Low in the plastic base of a pipette stand, this part adds at least 160 g of ballast and anchors the 10 mm steel spindle by which the stand is lifted, with up to 60 N. Its top face lies 12 mm above the bench against the base's ribs, where the base leaves a circle of 112 mm. The spindle stands on its centre and is tapped M6; a bolt with a 4 mm head and a 0.5 mm spring washer comes from below at 5 N m, and the head must stay 4 mm off the bench. Three bosses at 40 mm radius, 120° apart, take 2.9 mm screws. It meets spilt water and cleaner, and 10,000 are made a year.

The height limits the thickness: 12 mm less the washer, the bolt head and 4 mm of air leaves 3.5 mm. A steel disc 110 mm across and 2.5 mm thick weighs 185 g and keeps the bolt head 5 mm up.

Steel also suits the bolt. At 5 N m it pulls with roughly 4 kN, about 120 MPa under the spindle's end, which DC01 sheet bears without creeping.

A flat disc with four round holes can be pierced and blanked in one die, which 10,000 a year pays for. The smallest holes, 3.4 mm for the screws, are wider than the sheet is thick, so the punches last. The centre hole is 6.6 mm, to clear the M6 bolt. Tumbling takes off the burr, and zinc plating protects against damp, though not against bleach.

CAD program (build123d, mm):

```python
"""Ballast plate."""

from build123d import *

THREAD_CLEAR = 6.6
SCREW_CLEAR = 3.4
TOES = 3
BOSS_AT = 40
PLATE_D = 110
PLATE_T = 2.5

with BuildPart() as plate:
    with BuildSketch():
        Circle(PLATE_D / 2)
        Circle(THREAD_CLEAR / 2, mode=Mode.SUBTRACT)
        with PolarLocations(BOSS_AT, TOES):
            Circle(SCREW_CLEAR / 2, mode=Mode.SUBTRACT)
    extrude(amount=PLATE_T)

result = plate.part
```
